An angle sensor is driven by a motor shaft that may lie 0.1 mm out of line with it. This floating piece links their two hubs.
- Datum: the axis, midway between two hub faces 4.8 mm apart.
- Each hub has two steel dogs, 5 mm wide, from radius 6.5 to 9.5 mm, 3.6 mm high, chamfered at their ends. The second hub's dogs stand at 90° to the first's.
- Each dog's flank lies within 0.0125 mm of its true place.
- No backlash, new or worn: one sensor count is 1.3 minutes of arc.
- The hubs are pushed together blind along the axis.
- To drive: bearing friction and the sensor's own inertia, about 20 N mm when the unloaded motor starts at its peak torque. Up to 3000 rpm and 90 °C, with grease.
- Room: 26 mm across. 20,000 a year.

A plain slot would need clearance to slide, and clearance is backlash. So each dog is gripped by a pair of springy jaws, 1.5 mm thick, that reach out to 9.2 mm. The pads at their tips stand 4.92 mm apart and a 5 mm dog spreads them by 0.08 mm. The four faces at a dog can err by 0.05 mm together, which leaves 0.03 mm of grip, and 0.024 mm at 90 °C. The hardest start puts 1.2 N on each dog, which the jaws nominally grip with 17 N.

Wear sets this grip. Pads 4.94 mm apart would do for a new disc but not for a worn one: at worst they keep 0.004 mm of grip, and 0.002 mm of wear on each pad brings backlash. At 4.92 mm, each pad has 0.012 mm for wear. A long run at 0.1 mm offset must still show that wear stays within this.

PPS-GF40 stays stiff and keeps its size at 90 °C. It must be the sliding grade, with PTFE, since the pads rub on the dogs at every turn. The disc is moulded, but moulding cannot hold 0.0125 mm, so the pads are milled afterwards. They are chamfered on both sides to find the dogs when the hubs close blind.

Between the jaws, short stops end 0.4 mm inside the dogs. They keep the disc near the axis and leave four times the offset asked for. At 4 mm thick, it has 0.4 mm of end play on each side.

The part in build123d (millimetres):

```python
"""Coupling disc."""

from functools import cache
from math import cos, radians, sin
from build123d import *

LEAD = 0.5
HUB_NECK_D = 13
DOG_W = 5
SLIDER_T, SLIDER_BORE, SLIDER_PLAY, SLIDER_STOP_W = 4, 5.5, 0.4, 2.6
JAW_T, JAW_REACH, JAW_PAD_L = 1.5, 9.2, 1
DOG_GRIP = 0.08  # each dog bends its two jaws apart by so much, with 17 N; 70 K of heat take 0.006 of it, and at worst 0.024 is left for wear


def polar(radius, angle):
    return radius * cos(radians(angle)), radius * sin(radians(angle))


def outline(corners, plane=Plane.XY):
    """A sketch through corners (x, y) or (x, y, radius)."""
    with BuildSketch(plane) as sketch:
        with BuildLine():
            Polyline(*[corner[:2] for corner in corners], close=True)
        make_face()
        for x, y, radius in (corner for corner in corners if len(corner) == 3):
            fillet(sketch.vertices().sort_by_distance((x, y, 0))[0], radius)
    return sketch.sketch


JAW_IN = DOG_W / 2 + LEAD


def slider_blank(slot):
    """Origin in its middle. A pair of springy jaws reaches round each dog and grips it with two chamfered pads; the stop between them keeps the disc near the axis."""
    outer, face, pad = JAW_IN + JAW_T, SLIDER_T / 2, JAW_IN - slot / 2
    with BuildPart() as slider:
        with BuildSketch() as cross:
            Rectangle(2 * outer, 2 * outer)
            with PolarLocations(outer - JAW_T / 2, 4):
                Rectangle(JAW_T, 2 * JAW_REACH)
            with PolarLocations(0, 2, angular_range=180):
                RectangleRounded(HUB_NECK_D - 2 * SLIDER_PLAY, SLIDER_STOP_W, 1)
            fillet(cross.vertices().filter_by(lambda v: abs(max(abs(v.X), abs(v.Y)) - outer) < 0.01), LEAD)
            Circle(SLIDER_BORE / 2, mode=Mode.SUBTRACT)
        extrude(amount=face, both=True)
        for angle in range(0, 360, 90):
            for way in (1, -1):
                profile = [(way * JAW_IN, -face), (way * JAW_IN, face), (way * slot / 2, face - pad), (way * slot / 2, pad - face)]
                tip = Plane((*polar(JAW_REACH, angle), 0), x_dir=(*polar(1, angle + 90), 0), z_dir=(*polar(1, angle), 0))
                extrude(outline(profile, tip), JAW_PAD_L, dir=-tip.z_dir)
    return slider.part


@cache
def make_coupling_disc():
    return slider_blank(DOG_W - DOG_GRIP)


result = make_coupling_disc()
```
